A decorative strip finishes the tail of a garden robot's plastic shell. It sits in a shallow recess and is bonded there.

The recess, seen from behind, measured from the middle line and up from its lowest point:

- Corners on each side at (66, 2), (87, 16), (123, 0), (135, 4), (100, 27) and (62, 38) mm, rounded in this order to radii of 3, 3, 1.5, 1.2, 60 and 120 mm.
- Depth 1 mm.
- The tail curves forward: at mid-height by 8 mm at 50 mm from the middle, 30 mm at 100 and 62 mm at 130. It also leans forwards by about 9° as it rises.

What is wanted:

- An even seam, and a surface with some relief that catches the light.
- No more than 2 mm proud of the shell, so that it does not snag on hedges.
- No load but knocks and a hose jet; years of sun.
- 30,000 a year.

Knocks are the only real load, and the strip is thin and strongly curved, so I mould it in PC, which bends before it cracks. It wants a grade stabilised against sunlight.

The outline follows the recess with a 0.3 mm seam. The back follows the recess floor, with 0.05 mm left for adhesive. The front stands 1 mm proud of the shell, which makes the strip about 1.95 mm thick, and 1.25 mm under the relief: even enough to fill and cool without sink marks.

The relief is cut 0.7 mm into the front, so it never reaches down to the shell's surface. There is a long groove near the upper edge, and a row of eleven triangles at 10 mm spacing that point up and down in turn.

The side walls open towards the tail at 0.6°, so the part leaves the mould straight backwards with no slide.

The model, in build123d:

```python
"""Tail trim, drawn where it sits on the robot: x runs forward, y to the left, z up.
The recess's lowest point, from which the brief measures, lies at z = 219; the middle of the tail is near x = -436."""

import math
from functools import cache
from build123d import *

DRAFT, CORE_DRAFT = 1, 0.6
GAP = 0.3  # seam between mouldings
SHELL_PLAN = [(205, 0, 330), (166, 166, 85), (-120, 186, 500), (-410, 138, 112), (-462, 0, 165)]  # x, y, radius
SHELL_BANDS = [(110, -0.6, 0), (153, 0.3, 0.3), (170, 2.5, 0.8), (204, 4, 2), (212, 4.6, 7), (305, 9, 19)]  # height, inset, more at the tail
TRIM = [(66, 221, 3), (87, 235, 3), (123, 219, 1.5), (135, 223, 1.2), (100, 246, 60), (62, 257, 120)]
TRIM_BED = 1  # the trim is bonded in a recess
TRIM_GROOVE = [(62, 249), (99, 239), (124, 224), (127, 225), (100, 242), (62, 253)]
ALONG_X = Plane.YZ  # sketches in y and z
SIDES = (-1, 1)  # right, left


def slope(degrees):
    return math.tan(math.radians(degrees))


def both(half, across=1):
    """Corners of one side, followed by their mirror images."""
    return half + [(*p[:across], -p[across], *p[across + 1:]) for p in reversed(half) if p[across]]


def outline(corners, inset=0.0, z=0.0):
    """A closed outline through corners (x, y, radius), drawn inset."""
    if sum(a[0] * b[1] - a[1] * b[0] for a, b in zip(corners, corners[1:] + corners[:1])) < 0:
        corners = corners[::-1]
    points, bends = [Vector(c[0], c[1], z) for c in corners], []
    for k, p in enumerate(points):
        a, b = (p - points[k - 1]).normalized(), (points[(k + 1) % len(points)] - p).normalized()
        turn = math.atan2(a.cross(b).Z, a.dot(b))
        inward = Vector(-(a + b).Y, (a + b).X).normalized()
        p, r = p + inward * (inset / math.cos(turn / 2)), corners[k][2] if len(corners[k]) > 2 else 0
        r = max(r - inset * math.copysign(1, turn), 0.4) if r and abs(turn) > 1e-4 else 0
        reach = r * math.tan(abs(turn) / 2)
        bends.append((p - a * reach, p + inward * math.copysign(r / math.cos(turn / 2) - r, turn), p + b * reach, r))
    edges = []
    for k, (start, middle, end, r) in enumerate(bends):
        edges += [Edge.make_three_point_arc(start, middle, end)] if r else []
        edges.append(Edge.make_line(end, bends[(k + 1) % len(bends)][0]))
    return Wire(edges)


def ruled(sections):
    """A straight loft whose flat sides are true planes."""
    sides = []
    for side in Solid.make_loft(sections, True).faces():
        flat = side.geom_type == GeomType.BSPLINE and side.is_planar
        sides.append(Face(Wire.make_polygon([side.position_at(u, v) for u, v in ((0, 0), (1, 0), (1, 1), (0, 1))])) if flat else side)
    return Solid(Shell(sides))


def stack(corners, *levels, on=Plane.XY):
    """A solid through one outline at several levels (height, inset)."""
    return ruled([on * outline(corners, inset, z) for z, inset in levels])


def block(corners, z0, z1, inset=0.0, draft=DRAFT, on=Plane.XY):
    """A drafted prism that narrows from z0 to z1."""
    if not draft:
        return Solid.extrude(Face(on * outline(corners, inset, z0)), on.z_dir * (z1 - z0))
    return stack(corners, (z0, inset), (z1, inset + abs(z1 - z0) * slope(draft)), on=on)


@cache
def flanks(depth=0.0):
    plan = lambda tail: both([(x + tail * (x < -300) * (1 - y / 300), y, r) for x, y, r in SHELL_PLAN])
    return ruled([outline(plan(tail), inset + depth, z - depth * (z < 120)) for z, inset, tail in SHELL_BANDS])


def trim_shape(corners, inset=0.0):
    """Widens towards the tail."""
    return block(corners, -470, -335, inset - 0.5, CORE_DRAFT, ALONG_X)


def trim_window(inset=0.0):
    return trim_shape(both(TRIM, 0), inset)


teeth = [[(y - 8, 235.5 - way * 8), (y + 8, 235.5 - way * 8), (y, 235.5 + way * 8)] for y, way in zip(range(-50, 51, 10), SIDES * 6)]
with BuildPart() as trim:
    add(trim_window(GAP) & flanks(-TRIM_BED))
    add(flanks(TRIM_BED - 0.05), mode=Mode.SUBTRACT)
    add([trim_shape(both(TRIM_GROOVE, 0), -0.3) - flanks(-0.3), *[trim_shape(tooth, 0.3) - flanks(-0.3) for tooth in teeth]], mode=Mode.SUBTRACT)  # groove and relief

result = trim.part
```
